- Job: corner upright of a wheeled machine cabinet. Four of them carry the upper frame, on which a robot arm stands.
- Below: the lower frame, made of 40 mm wide steel rails. Its top face is the datum, z = 0.
- Above: the upper frame, also 40 mm wide; its underside is at z = 588.5 mm.
- Outer faces must be flush with both frames, as sheet skins lie against them.
- Load along the post: up to 1 kN.
- Load across it: 170 N at the head, its quarter of the arm's 420 N·m peak turning moment. Ignore any help from the skins.
- Indoors, in a workshop.
- 480 a year.

The post is a straight strut between two welded frames, so I saw it from stock square tube, 588.5 mm long with square ends. The material is S235, which welds to the rails without preparation. The outside is 40 × 40 mm because both frames are 40 wide and the skins need flush faces.

The wall is 3 mm. The side load bends the post with 170 N × 0.5885 m / 2 = 50 N·m, and a section modulus of about 4,900 mm³ makes that 10 MPa. Sway matters more: the post's own bending lets the head move about 0.14 mm. The rails are of the same tube and longer, and as they bend too, they bring that to about 0.3 mm. A 2 mm wall would raise the post's share by some 40 %, to 0.20 mm, and would be easier to burn through in welding. The 1 kN along the post adds only 2 MPa. It has no holes, since everything attaches to the frames or the skins.

The model, in FreeCAD:

```python
"""Post."""

import FreeCAD as App
import Part
from FreeCAD import Vector

SILL = 140
DECK = 820
SHEET = 1.5
SECTION, SECTION_WALL, SECTION_R = 40, 3, 4
PAD = (110, 90, 10)
FRAME_LOW = SILL + PAD[2]
FRAME_TOP = DECK - SHEET
POST_LENGTH = FRAME_TOP - FRAME_LOW - 2 * SECTION
length = POST_LENGTH


def rounded_bar(size, radius):
    bar = Part.makeBox(size, size, length, Vector(-size / 2, -size / 2, 0))
    corners = [e for e in bar.Edges if abs(e.CenterOfMass.z - length / 2) < 1e-6]
    return bar.makeFillet(radius, corners)


outer = rounded_bar(SECTION, SECTION_R)
inner = rounded_bar(SECTION - 2 * SECTION_WALL, SECTION_R - SECTION_WALL)
tube = outer.cut(inner)

result = tube
Part.show(result)
```
